- Stiffens the upper rear edge of a robot's welded aluminium hull and gives the deck a sealed, threaded seat there.
- Datum: the deck's rear screw row at x 0, the hull's rim at z 0; x to the rear, y across.
- Side plates: inner faces at y ±110.
- Rear wall: inner face at x 10, up to the rim.
- Deck, 10 mm thick, lies on the rim. Its M5 × 20 screws come down at y ±30 and ±90.
- The deck's seal groove, 4 mm wide, runs across at x −8 to −4 and needs a flat, unbroken face under it.
- The rim must be flat after the hull is welded.
- Rain and hose spray outside, electronics inside. 30 a year.

A flat sealing face, four threads and watertight seams are all that is needed, so I take 20 mm square 6061 bar and saw it to 220 mm, the width between the sides.

The section suits the job as it comes. Centred under the screws it reaches from the rear wall to x −10, so the seal's groove lies wholly on it with 2 mm to spare in front.

Welding will pull the bar out of line. It therefore goes in 1 mm proud, and its top is faced together with the rim afterwards, which leaves it 19 mm high. Only then are the M5 holes drilled and tapped, so they match the deck, not the weld.

The deck's seal crosses the seams at both ends and leaves the one at the rear wall outside, so water could run through any of them into the hull, and facing takes off most of a bead laid on sharp edges. Before welding, the top edges at both ends and at the rear wall therefore get a 4 mm chamfer, filled by an unbroken TIG weld; 3 mm of its depth is left after facing.

The threads are 11.5 mm deep for 10 mm of screw. With the core hole they end 5.5 mm above the underside, so they stay blind and no water gets in along a screw.

The part in CadQuery (millimetres):

```python
"""Tail bar, as faced. z 0 is its underside, so the hull's rim lies at z 19."""

import math
import cadquery as cq

PITCH = {2: 0.4, 3: 0.5, 4: 0.7, 5: 0.8, 6: 1, 8: 1.25, 10: 1.5, 12: 1.75, 14: 2}
SIDE_IN = 110
BAR = 20
BAR_HOLES = (-90, -30, 30, 90)
RIM_STOCK = 1
WELD_GROOVE = 4  # chamfer before welding; facing takes RIM_STOCK off its depth


def tapped(points, size, grip):
    """A blind thread for a screw that goes in by grip, with the tap's lead and the core hole under it."""
    pitch = PITCH[size]
    thread = math.ceil(2 * (grip + 1.6 * pitch)) / 2
    depth = thread + math.ceil(4 * pitch) / 2
    return points.cboreHole(size - pitch, size, thread, depth)


def cross_member(height):
    bar = cq.Workplane("XY").box(BAR, 2 * SIDE_IN, height, centered=(True, True, False))
    holes = bar.faces(">Z").workplane(origin=(0, 0, 0)).pushPoints([(0, y) for y in BAR_HOLES])
    return tapped(holes, 5, 10)


def make_tail_bar():
    bar = cross_member(BAR - RIM_STOCK)
    seams = bar.faces(">Z").edges("%LINE and (not <X)")  # both ends and the rear wall, not the front
    return seams.chamfer(WELD_GROOVE - RIM_STOCK)  # filled by the weld


result = make_tail_bar()
```
